The two forks of a pallet truck are guided at the heel by upper links, 200 mm long, one pair for each fork. The forks are joined in one frame, but nothing else there keeps that frame from rolling, with one fork lower than the other. This part ties the two pairs together.

1. The links are 10 mm plates, two for each fork. From the truck's centre, their outer faces lie at 231 mm and their inner ones at 159 mm, on both sides.
2. The part passes through all four plates, 75 mm from the links' frame pivots. Fixed plates reach to 33 mm behind those pivots.
3. Nothing may stand out past the outer faces; fixed walls pass 4 mm away.
4. A load 100 mm off centre presses one pair down with 3.5 kN and the other up with as much. One fork may then stand at most 1 mm lower than the other.
5. The links swing 36 degrees with each lift.
6. The yearly need is 20.

Stiffness in twist decides this part, not strength. With 3.5 kN down on one side and up on the other, the 200 mm links twist it with 700 Nm.

A round tube of 60 x 5 mm has a polar moment of 659,000 mm⁴. Over the 318 mm between the inner plates it twists 0.0042 rad, which is 0.8 mm at the fork. The shear stress is only about 32 MPa. A solid bar of equal stiffness would be 51 mm thick and weigh more than twice as much.

The tube is S355, sawn square from stock and welded to the link plates. It is 452 mm long, so each end stops 5 mm inside the outer plate's face. The weld lies in that recess, and nothing reaches toward the wall 4 mm away. Its front side stays about 8 mm clear of the fixed plates.

The model, in CadQuery:

```python
"""Torsion tube. Its axis is Z, which runs across the truck; Z = 0 is the truck's centre."""

import cadquery as cq

FORK_X = 195
CRANK_T = 20
CRANK_GAP = 32
CRANK_HALF = CRANK_GAP / 2 + CRANK_T  # from a fork's middle to the far face of either link plate
TUBE = (60, 5)

TUBE_HALF = FORK_X + CRANK_HALF - TUBE[1]
bore = TUBE[0] - 2 * TUBE[1]

result = (
    cq.Workplane("XY")
    .circle(TUBE[0] / 2)
    .circle(bore / 2)
    .extrude(TUBE_HALF, both=True)
)
```
